At the front of a robot's forearm, this housing holds the gears that drive the wrist, in oil. Datum: the joint with the forearm, on the wrist's axis, x forward; angles from the robot's left toward the top; mm.
- Forearm: 234 outside, bore 198. Twelve M8 screws pass through on circle 214, at 18°, 40° and 62° either side of top and bottom; 8 mm dowels at −14° and 166°.
- Motor behind: face at x −48, 120 square, spigot 110, four M8 on circle 130. Its 40 mm coupling lies on the axis to x 25; the clamp screw, right side, x −18, must be reachable.
- Cover plate: x 82, 234 outside; M8 screws at 0° and 180°, dowels at 14° and 194°, circle 214.
- Wheels: 120 across, x 36 to 78; bearing 47 × 7 from x 29.
- Pinions: 52 across, 82 above and below; bearings 32 × 9 from x 25, seals 26 × 7 from x −4.
- Torque: 3.6 kN·m.

The housing hangs at the end of a long arm, so it is aluminium, sand cast in A356. It is turned from both ends, and all three bearing seats are bored in one holding, because the gears depend on the 82 mm from the middle seat to the pinions'.

The main room opens to 194 mm, which leaves a 20 mm rim with the screw holes in its middle. The pinions reach 108 mm from the axis, beyond that room. Each therefore has a pocket of 56 mm, with 7 mm of wall left outside it, and the screws keep clear of top and bottom.

A 34 mm floor carries the three bearing seats. The pinions' seats are 32.01 mm, so that those bearings slide in. The block behind is 120 mm square to match the motor and has a 43 mm bore for the coupling. A groove for an O-ring lies under the motor's spigot. A 4 mm spigot centres the housing in the forearm. One plug fills the oil, one drains it, and a third opens the way to the clamp screw. With the forearm level, a pool 22 mm deep stays in the lower pinion's pocket, below the drain; it is sucked out through the drain's hole.

The model, in CadQuery:

```python
"""Gear housing. z runs forward along the wrist's axis (axis 4), x to the robot's left and y up. The origin is the wrist's centre; the joint with the forearm lies at z = -434."""

import math
import cadquery as cq

ARM_LENGTH = 1200
ARM_FRONT, WRIST_D, ARM_MOUTH = 766, 234, 198
SHAFT_OFFSET = 82  # the pinions lie this far above and below the wrist's axis
GEAR_BACK = ARM_FRONT - ARM_LENGTH
GEAR_FLOOR = -400
GEAR_SPLIT = -352
MOTOR6_X = -482
NECK_BACK = -241


def up(z=0):
    return cq.Plane(origin=(0, 0, z), xDir=(1, 0, 0), normal=(0, 0, 1))


def down(z=0):
    return cq.Plane(origin=(0, 0, z), xDir=(1, 0, 0), normal=(0, 0, -1))


def polar(r, angle):
    return (r * math.cos(math.radians(angle)), r * math.sin(math.radians(angle)))


def radial(r, angle, z):
    """A plane that looks away from the wrist's axis."""
    return cq.Plane(origin=(*polar(r, angle), z), xDir=(0, 0, 1), normal=(*polar(1, angle), 0))


def circle(d, count, start=0):
    """Places at even steps on a pitch circle."""
    return [polar(d / 2, start + 360 * k / count) for k in range(count)]


def around(d, angles):
    """Places on a pitch circle, at these angles to both sides of the top and of the bottom."""
    return [polar(d / 2, end + side * angle) for end in (90, 270) for angle in angles for side in (1, -1)]


def turned(profile):
    """Revolves a profile of (diameter, height) about z."""
    return cq.Workplane("XZ").polyline([(d / 2, z) for d, z in profile]).close().revolve(360, (0, 0, 0), (0, 1, 0))


def placed(tool, at, points):
    """Copies of a tool at points of a plane."""
    shape = tool.val()
    return cq.Workplane(at).pushPoints(points).eachpoint(lambda place: shape.moved(place), useLocalCoordinates=True)


def drill(at, points, *steps, clear=0, point=1):
    """Stepped holes of (diameter, depth). Blind ones end in the drill's point."""
    profile, last = [(0, clear)], clear
    for d, depth in steps:
        profile += [(d, last), (d, -depth)]
        last = -depth
    profile.append((0, last - 0.3 * steps[-1][0] * point))
    return placed(turned(profile), at, points)


PITCH = {8: 1.25, 10: 1.5}
CLEARANCE = {8: 9}


def tapped(at, points, size, depth, pitch=None, core_depth=None, sink=None, clear=0):
    pitch = pitch or PITCH[size]
    core = round(size - pitch + 0.01, 1)
    core_depth = core_depth or depth + math.ceil(2 * pitch)
    return drill(at, points, *([sink] if sink else []), (size, depth), (core, core_depth), clear=clear)


def dowelled(at, points, d, depth):
    return drill(at, points, (d, depth), (d - 0.2, depth + 0.5))


MOTOR_SIDE, MOTOR_PLATE, MOTOR_SPIGOT, MOTOR_PITCH_CIRCLE = 120, 12, 110, 130
SPIGOT = 4
MOTOR_RING = (100, 3)
SQUEEZED = 0.78
TIGHT = 0.02
PLAY = 0.12
SLIDING = 0.01
BEARINGS = {"6002": (15, 32, 9), "6807": (35, 47, 7)}
LEAD = 1
LEAD_ANGLE = 30
HUB_SCREW_Z = 30
GEAR_DOWELS = circle(214, 2, 14)
WRIST_DOWELS = circle(214, 2, -14)  # these two dowels locate the wrist on the forearm
PLUG, PLUG_PITCH = 16, 1.5  # the taper plug of the oil drain
PINION_PLACES = [(0, SHAFT_OFFSET), (0, -SHAFT_OFFSET)]


def bore(at, d, depth, points=((0, 0),)):
    """Bores that open with a lead-in."""
    mouth = round(d + 2 * LEAD * math.tan(math.radians(LEAD_ANGLE)), 2)
    return placed(turned([(0, 0), (mouth, 0), (d, -LEAD), (d, -depth), (0, -depth)]), at, list(points))


def gear_housing_skin():
    flange = (
        cq.Workplane(up(MOTOR6_X))
        .rect(MOTOR_SIDE, MOTOR_SIDE)
        .extrude(GEAR_BACK - MOTOR6_X)
        .edges("|Z")
        .fillet(10)
    )
    spigot = cq.Workplane(up(GEAR_BACK - SPIGOT)).circle((ARM_MOUTH - PLAY) / 2).extrude(SPIGOT)
    drum = cq.Workplane(up(GEAR_BACK)).circle(WRIST_D / 2).extrude(GEAR_SPLIT - GEAR_BACK)
    return drum.union(spigot).union(flange)


def gear_housing_room():
    room = turned([
        (0, MOTOR6_X - 1), (38, MOTOR6_X - 1), (38, GEAR_FLOOR), (182, GEAR_FLOOR),
        (192, GEAR_FLOOR + 6), (194, GEAR_SPLIT + 1), (0, GEAR_SPLIT + 1),
    ])
    pinions = (
        cq.Workplane(up(GEAR_FLOOR))
        .pushPoints(PINION_PLACES)
        .circle(56 / 2)
        .extrude(GEAR_SPLIT + 1 - GEAR_FLOOR)
    )
    return room.union(pinions)


housing = gear_housing_skin().cut(gear_housing_room())

# bearing and coupling
housing = housing.cut(bore(up(GEAR_FLOOR), BEARINGS["6807"][1] - TIGHT, BEARINGS["6807"][2] - 2))
housing = housing.cut(cq.Workplane(up(MOTOR6_X)).circle(43 / 2).extrude(GEAR_FLOOR - MOTOR6_X))

# motor 6, with the recess for the O-ring under its spigot
housing = housing.cut(bore(down(MOTOR6_X), MOTOR_SPIGOT, SPIGOT + 1))
housing = housing.cut(
    cq.Workplane(up(MOTOR6_X + SPIGOT + 1))
    .circle((MOTOR_RING[0] + 2 * MOTOR_RING[1] + 0.6) / 2)
    .extrude(SQUEEZED * MOTOR_RING[1] - 1)
)

# pinion bearings and seals
housing = housing.cut(bore(up(GEAR_FLOOR), BEARINGS["6002"][1] + SLIDING, BEARINGS["6002"][2], PINION_PLACES))
housing = housing.cut(bore(down(GEAR_BACK - SPIGOT), 26, GEAR_FLOOR - GEAR_BACK + SPIGOT, PINION_PLACES))

# screws and dowels of the wrist
gear_grip = NECK_BACK - 35 - GEAR_SPLIT
housing = housing.cut(
    drill(up(GEAR_SPLIT), around(214, (18, 40, 62)), (CLEARANCE[8], GEAR_SPLIT - GEAR_BACK + 1), point=0)
)
housing = housing.cut(tapped(up(GEAR_SPLIT), circle(214, 2), 8, 90 - gear_grip + 2))
housing = housing.cut(dowelled(up(GEAR_SPLIT), GEAR_DOWELS, 8, 11))
housing = housing.cut(dowelled(down(GEAR_BACK), [(x, -y) for x, y in WRIST_DOWELS], 8, 11))

# oil plug, and the drain for a taper plug to DIN 906, which needs no spot face
housing = housing.cut(tapped(radial(WRIST_D / 2, 193, -376), [(0, 0)], 10, 12, 1, core_depth=26, sink=(15, 1.5)))
housing = housing.cut(
    tapped(radial(WRIST_D / 2 - 1, 241, -368), [(0, 0)], PLUG, 18, PLUG_PITCH, core_depth=24, clear=3)
)

# screws of motor 6
housing = housing.cut(tapped(down(MOTOR6_X), circle(MOTOR_PITCH_CIRCLE, 4, 45), 8, 25 - MOTOR_PLATE + 2))

# a key reaches the hub screw of motor 6 through this plug's hole
housing = housing.cut(
    tapped(radial(MOTOR_SIDE / 2, 180, MOTOR6_X + HUB_SCREW_Z), [(0, 0)], 10, 12, 1, core_depth=41, sink=(15, 1.5))
)

result = housing
```
